This shaft carries a toy quadcopter's propeller at its top end and a gear wheel at its bottom end. Measure from the bottom end, z = 0.

- Bearings: two oiled bronze bushes, 2.05 mm bore, at z = 6.4 to 9.4 and 14.6 to 17.6.
- Gear wheel: plastic, hub from z = 0.4 to 6.3, pressed on. It must stop at the right height without a gauge.
- Propeller adapter: plastic, foot at z = 17.7. The floor of its socket rests on the shaft's end at z = 31.
- The bores of both plastic pieces will be sized to suit the shaft.
- Assembly: the wheel goes on first, then the shaft's top end is passed up through both bushes.
- Torque 8 mN m at up to about 5,000 rpm, with knocks on the blades. Landings in damp grass.
- 400,000 a year.

The running surface has to be hard and smooth in bronze, and damp grass rules out plain steel. Stainless 420 wire can be hardened, which also helps it resist bending when a blade is knocked.

The shaft is 31 mm long. Its journal is 2 mm across from z = 6.3 to 24.5, which covers both bushes. Both ends are turned down to 1.8 mm and knurled before hardening; automatic lathes manage this at 400,000 a year and leave the steps square. The lower step at 6.3 is the wheel's stop.

The thin ends also make the assembly possible. Knurls rolled on them come to only 1.9 mm over their crests, so the upper one passes the 2.05 mm bushes without scratching them, and still bites into plastic. They lie inside the wheel and the adapter, at z = 1 to 5 and 25.5 to 30.5, with 18 straight ridges each. Plain ends would have to hold 8 / 0.9 = 8.9 N at their surface by friction alone, which fades as the plastic creeps.

Torsion at the thin end is 16 x 8 / (π x 1.8³) = 7 MPa, which is little. Chamfers of 0.3 mm lead both ends into their bores. Only the journal is ground, after hardening.

The model, in FreeCAD:

```python
"""Rotor shaft, with its bottom end at z = 0. SKIRT_Z, SHAFT_Z and GEAR_Z are heights from a level 4 mm above that end."""

import FreeCAD as App
import Part
from FreeCAD import Vector

SKIRT_Z = 3
SHAFT_D, SHAFT_END_D, SHAFT_L, SHAFT_Z, SHAFT_CHAMFER = 2, 1.8, 31, -4, 0.3  # the thin ends let the knurls pass the bushes
BUSH_FLANGE_T = 0.6
END_PLAY = 0.2
GEAR_Z = -3.6
HUB_L = SKIRT_Z - BUSH_FLANGE_T - END_PLAY / 2 - GEAR_Z
JOURNAL = (GEAR_Z + HUB_L - SHAFT_Z, 24.5)  # along the shaft; the gear stops on its lower shoulder
SHAFT_KNURLS = [(1, 5), (25.5, 30.5)]  # along the shaft, rolled where gear and adapter grip
KNURL_D, KNURL_RIDGES = 1.9, 18  # over the crests

shaft = Part.makeCylinder(SHAFT_END_D / 2, SHAFT_L)
shaft = shaft.makeChamfer(SHAFT_CHAMFER, [e for e in shaft.Edges if isinstance(e.Curve, Part.Circle)])
journal = Part.makeCylinder(SHAFT_D / 2, JOURNAL[1] - JOURNAL[0], Vector(0, 0, JOURNAL[0]))
shaft = shaft.fuse(journal).removeSplitter()

ridges = []
for z0, z1 in SHAFT_KNURLS:
    r = KNURL_D / 2 - 0.1
    profile = Part.Face(Part.makePolygon([
        Vector(r + 0.1, 0, z0),
        Vector(r, 0.1, z0),
        Vector(r - 0.1, 0, z0),
        Vector(r, -0.1, z0),
        Vector(r + 0.1, 0, z0),
    ]))
    ridge = profile.extrude(Vector(0, 0, z1 - z0))
    for i in range(KNURL_RIDGES):
        ridges.append(ridge.rotated(Vector(0, 0, 0), Vector(0, 0, 1), i * 360 / KNURL_RIDGES))
shaft = shaft.multiFuse(ridges).removeSplitter()

result = shaft
Part.show(result)
```
